- Joins a server rail's channel to its front head. Turned end for end about x = 30, it screws the rail to a two-post rack instead, with the server's ears at the post.
- Datum: x = 0 at the head's front face, y = 0 at the channel's web, z = 0 at mid-height. The hole column is at y = 10.
- Channel: two M4 screws from inside, x = 30, z = ±12.
- Peg block behind the head face: M3 screws at y = 11.1, z = ±17.6; 1.6 mm dowels at y = 5.9, z = ±18.9. Its 4.6 × 5.4 mm catch comes forward at y = 8.5, z = 8.7. Its 1.5 mm hook moves across at z = 0, back to x = 21.4. The hook's button, 7 mm high, lies in the head's face at z = 0, from y = 6.5 to 20.3, and moves 3.1 mm toward the web.
- Server's M5 shipping screw: y = 10, z = −9.6, in both positions. Turned, the ears must clear the rack screws' heads.
- Rack screws up to M6, pitch 15.875 mm.
- Height limit 44.45 mm. 100,000 a year.

Turning one bracket round saves a second set of parts, so I give it a flange at each end and put the two M4 clinch nuts evenly either side of the turning centre. It is 1.5 mm DC01 from a progressive die with tapping in the die, then zinc plated.

The front flange is in two halves with a gap for the latch, and a 1.9 mm slot in the web guides the hook. A window of 5.4 × 6 mm passes the catch. Sheet of 1.5 mm is thin for an M5 thread, so a drawn collar adds 1.2 mm.

The other flange has two 6.6 mm holes for rack screws and a 7.1 mm hole for a clinched M5 standoff. The standoff is 8 mm long and brings the shipping thread out past the screw heads. A lip at the side and a roof on top end level with it, 6.5 mm out from the flange's face.

The web also has a raised bridge with four small holes round it.

CAD program (FreeCAD, mm):

```python
"""Left front bracket."""

import FreeCAD as App
import Part
from FreeCAD import Vector
from math import radians, sin, tan

T, R = 1.5, 1  # sheet, inside bend radius
BEND = R + T
KINK = T / 2 * tan(radians(22.5))  # from mid-sheet to a face, at a bend of 45 degrees
PLAY = 0.2  # a side
CUT = 1.6  # narrowest slot
HEIGHT = 43
WIDTH = 16.5
TOP = HEIGHT / 2
HOLE_PITCH, HOLE_Y, POST_HOLE = 15.875, 9.3, 6.6  # POST_HOLE passes M5, M6, 10-32 and 12-24
PEGS = [(HOLE_Y, HOLE_PITCH), (HOLE_Y, -HOLE_PITCH)]
POST_HOLES = [*PEGS, (HOLE_Y, 0)]
STAND_OFF = 0.7  # the rail's rear part stands this far off the channel's web; the holes here move out as far, to be in line with its own
BLOCK_SCREWS = [(10.4, 17.6), (10.4, -17.6)]
DOWELS = [(5.2, 18.9), (5.2, -18.9)]
DOWEL_L = 1.1
DOWEL_HOLE = 1.9
M3_HEAD, M3_HOLE = 5, 3.2
SHIPPING, COLLAR = (HOLE_Y, -9.6), 1.2  # M5 for the server's shipping screw, clear of the countersink
CATCH_AT = (7.8, 8.7)
CATCH_W = 4.6
CATCH_H = 5.4
CATCH_WINDOW = (CATCH_W + 0.8, CATCH_H + 0.6)
BUTTON_H = 7
NOTCH, NOTCH_Y = BUTTON_H / 2 + 0.25, 4.5
NOSE = 21.4
HEAD_WEB = [(0, NOTCH, 0.8), (6, NOTCH, 0.75), (6, NOTCH + CUT, 0.75), (BEND, NOTCH + CUT), (BEND, TOP)]
HEAD_FLANGE = [(BEND, NOTCH + CUT), (NOTCH_Y, NOTCH + CUT, 0.75), (NOTCH_Y, NOTCH, 0.75), (WIDTH, NOTCH, 0.8),
               (WIDTH, TOP, 1.5), (BEND, TOP)]
HOOK_SLOT = (T, NOSE + DOWEL_L + PLAY, T + 2 * PLAY, 0.4)  # its front end guides the hook's heel
NUT_X, NUT_Z, NUT_HOLE = 30, 12, 5.4
NUTS = [(NUT_X, NUT_Z), (NUT_X, -NUT_Z)]
BRACKET_L, FLUSH_W = 47.5, 18
STANDOFF_D, STANDOFF_L = 7.1, 8  # turned, it brings the shipping screw's thread up to the server's ear, over the rack screws' heads
BRACKET_LIP = BRACKET_L - T + STANDOFF_L
WAIST, ROOF_FROM, ROOF_TO = TOP - BEND, 3.5, 14  # the flush-mount flange has a lip at its side and a roof
BRACKET_WEB = [*HEAD_WEB, (NUT_X, TOP, 5), (NUT_X + 7, WAIST, 5), (BRACKET_L - BEND, WAIST), (BRACKET_L - BEND, -TOP),
               *[(x, -z, *r) for x, z, *r in reversed(HEAD_WEB)]]
FLUSH_HOLES, FLUSH_SHIPPING = POST_HOLES[1:], (SHIPPING[0], -SHIPPING[1])
BRIDGE_L, BRIDGE_W, BRIDGE_H, BRIDGE_X = 13, 8.8, 2.3, NUT_X + 0.5
RELIEFS, RELIEF = [(BRIDGE_X + x, z) for x in (-8.6, 8.6) for z in (-4.4, 4.4)], 1.8

X, Y, Z = Vector(1, 0, 0), Vector(0, 1, 0), Vector(0, 0, 1)


def both(half):
    """An outline from its upper half."""
    return half + [(a, -b, *r) for a, b, *r in reversed(half)]


def stood_off(corners, by=STAND_OFF):
    """Places (y, z) on a flange, moved away from its bend."""
    return [(y + by * (y > BEND), *rest) for y, *rest in corners]


def oblong(start, end, width, radius):
    return both([(start, width / 2, radius), (end, width / 2, radius)])


def outline(corners):
    """A face in the XY plane; the third number of a corner is its radius."""
    points = [Vector(c[0], c[1], 0) for c in corners]
    turns = []
    for i, corner in enumerate(corners):
        point = points[i]
        if len(corner) == 2:
            turns.append([point])
            continue
        radius = corner[2]
        u = (points[i - 1] - point).normalize()
        v = (points[(i + 1) % len(points)] - point).normalize()
        half = u.getAngle(v) / 2
        reach = radius / tan(half)
        middle = point + (u + v).normalize() * (radius / sin(half) - radius)
        turns.append([point + u * reach, middle, point + v * reach])
    edges = []
    for turn, following in zip(turns, turns[1:] + turns[:1]):
        if len(turn) == 3:
            edges.append(Part.Arc(*turn).toShape())
        edges.append(Part.makeLine(turn[-1], following[0]))
    return Part.Face(Part.Wire(edges))


def web(corners):
    """Sheet that lies along the rail."""
    return outline(corners).rotated(Vector(), X, 90).extrude(Y * T)


def flange(corners):
    """Sheet that lies across the rail, from corners (y, z)."""
    return outline(corners).rotated(Vector(), Vector(1, 1, 1), 120).extrude(X * T)


def formed(section, width):
    """Sheet that is drawn as seen from above."""
    return outline(section).translated(Z * (-width / 2)).extrude(Z * width)


def bridge(length, height, width):
    """A lanced bridge along x, raised toward +y."""
    foot = length / 2
    half = [(foot - height - KINK, height, 0.8), (foot - KINK, 0), (foot + KINK, 0), (foot + KINK, T), (foot - height + KINK, height + T, 2)]
    return formed(half + [(-x, *rest) for x, *rest in reversed(half)], width)


def elbow(low, high):
    """The bend from a web that runs to +x into a flange at x = 0."""
    end = Part.makePolygon([
        Vector(0, BEND, low),
        Vector(T, BEND, low),
        Vector(T, BEND, high),
        Vector(0, BEND, high),
        Vector(0, BEND, low),
    ])
    return Part.Face(end).revolve(Vector(BEND, BEND, 0), Z, 90)


def head_flange():
    """The flange that carries a peg block."""
    half = flange(stood_off(HEAD_FLANGE)).fuse(elbow(NOTCH + CUT, TOP))
    holes = [Part.makeCylinder(DOWEL_HOLE / 2, T, Vector(0, y, z), X) for y, z in stood_off(DOWELS)]
    for y, z in stood_off(BLOCK_SCREWS):
        holes.append(Part.makeCylinder(M3_HOLE / 2, T, Vector(0, y, z), X))
        # countersink of 90 degrees
        holes.append(Part.makeCone(M3_HEAD / 2, M3_HOLE / 2, (M3_HEAD - M3_HOLE) / 2, Vector(0, y, z), X))
    return half.fuse(half.mirror(Vector(), Z)).cut(holes)


def lip(low, high):
    """A short return on the flush-mount flange."""
    end = BRACKET_LIP - BRACKET_L + T
    return elbow(low, high).fuse(web([(BEND, low), (end, low, 1.5), (end, high, 1.5), (BEND, high)]))


catch, shipping, standoff = stood_off([CATCH_AT, SHIPPING, FLUSH_SHIPPING])

web_holes = [
    *[Part.makeCylinder(NUT_HOLE / 2, T, Vector(x, 0, z), Y) for x, z in NUTS],
    *[Part.makeCylinder(RELIEF / 2, T, Vector(x, 0, z), Y) for x, z in RELIEFS],
    Part.makeBox(BRIDGE_L, T, BRIDGE_W, Vector(BRIDGE_X - BRIDGE_L / 2, 0, -BRIDGE_W / 2)),
]
part = web(BRACKET_WEB).cut([web(oblong(*HOOK_SLOT)), *web_holes])
part = part.multiFuse([
    bridge(BRIDGE_L, BRIDGE_H, BRIDGE_W).translated(Vector(BRIDGE_X, 0, 0)),
    head_flange(),
])

y, z = catch
w, h = CATCH_WINDOW[0] / 2, CATCH_WINDOW[1] / 2
window = flange([(y - w, z - h, 0.8), (y + w, z - h, 0.8), (y + w, z + h, 0.8), (y - w, z + h, 0.8)])
part = part.cut(window)

# drawn collar, tapped M5
collar = Part.makeCylinder((5 + T) / 2, COLLAR, Vector(T, *shipping), X)
thread = Part.makeCylinder(5 / 2, COLLAR + T, Vector(0, *shipping), X)
part = part.fuse(collar).cut(thread)

# the flush-mount flange, its lip and its roof
flush_holes = [
    *[Part.makeCylinder(POST_HOLE / 2, T, Vector(BRACKET_L - T, y, z), X) for y, z in stood_off(FLUSH_HOLES)],
    Part.makeCylinder(STANDOFF_D / 2, T, Vector(BRACKET_L - T, *standoff), X),
]
flush_flange = Part.makeBox(T, FLUSH_W - 2 * BEND, TOP + WAIST, Vector(BRACKET_L - T, BEND, -TOP)).cut(flush_holes)
part = part.multiFuse([
    elbow(-WAIST, TOP).rotated(Vector(), Y, 180).translated(Vector(BRACKET_L, 0, 0)),
    flush_flange,
    lip(-WAIST, TOP).rotated(Vector(), X, 180).translated(Vector(BRACKET_L - T, FLUSH_W, 0)),
    lip(ROOF_FROM, ROOF_TO).rotated(Vector(), X, -90).translated(Vector(BRACKET_L - T, 0, TOP)),
])

result = part.removeSplitter()
Part.show(result)
```
